- Identifies a fan module once it is out of the switch.
- Place: the top of the fan, where two plastic flanges meet. Together they give a flat 8 mm front to back and 32 mm across, with a fine seam in it. Pockets lie in front of and behind the flat.
- A steel roof passes 1.2 mm above when the module slides in.
- Must take fine black print and stay readable for the module's life, in warm, dry air.
- 60,000 a year.

White PET film with adhesive takes fine print and doesn't swell or tear as paper does. At 0.1 mm thick it stays far below the roof that passes over it.

The flat sets the outline. The label is 27 × 6, which leaves 2 mm front to back and 5 mm across for placing it, so no edge need hang over a pocket and lift. It bridges the seam, and the film is stiff enough to lie flat over a fine joint.

Corners of 1 mm radius have no sharp point at which peeling can start. A steel-rule die cuts the outline from printed strip.

The part in OpenSCAD (millimetres):

```openscad
// Label.

$fn = 96;

label_l = 27;
label_w = 6;
label_t = 0.1;
label_r = 1;

linear_extrude(height = label_t)
    offset(r = label_r)
        square([label_l - 2 * label_r, label_w - 2 * label_r], center = true);
```
